A robot arm of 2.05 m reach stands on a steel pedestal. The column is the pedestal's upright member.

- It fills the 730 mm between a floor plate (900 mm across, with a 400 mm hole) and a top plate (750 mm across, with a 300 mm hole), all on one axis.
- Six M16 threads go through the top plate 313 mm from the axis; the column stays clear of them.
- Six upright ribs will stand against its outside. They reach out 171 mm at the floor and must end on the floor plate.
- Overturning moment: 3,200 N m at rest, 7,000 N m at the drives' peak.
- Its own bending at rest may move the arm's wrist, 2.05 m out, by 0.1 mm at most.
- Indoors, with coolant splashes. 400 a year.

Strength hardly matters here: 7,000 N m puts about 4 MPa on the tube I end up with. Tilt decides. For a constant moment the top turns by ML/EI. A 300 x 10 mm tube would turn by 0.00012 rad at 3,200 N m, which is 0.24 mm at the wrist. At 480 x 10 mm the second moment of area is 408e6 mm⁴ and the wrist moves 0.06 mm, even before the ribs help.

The outside radius of 240 mm leaves the M16 threads well outside the wall, and the ribs end at 411 mm, inside the floor plate's 450.

Stock tube comes in 457 and 508 mm but not in 480, so I have it rolled from 10 mm S235 plate, which welds without preheating at this wall. A square-cut blank of about 1,477 x 730 mm, the rolling and one full-penetration seam, placed between two ribs, are all the work: there are no holes or steps, since the plates carry every thread and anchor hole. It is welded between the plates with the ribs, and the whole pedestal is then painted.

The part in OpenSCAD (millimetres):

```openscad
// Column.

$fn = 360;

pedestal_height = 800;
pedestal_top = [750, 300, 40];  // across, hole, thick
floor_plate = [900, 400, 30];
column_d = 480;
column_wall = 10;
column_length = pedestal_height - pedestal_top[2] - floor_plate[2];

linear_extrude(column_length)
    difference() {
        circle(d = column_d);
        circle(d = column_d - 2 * column_wall);
    }
```
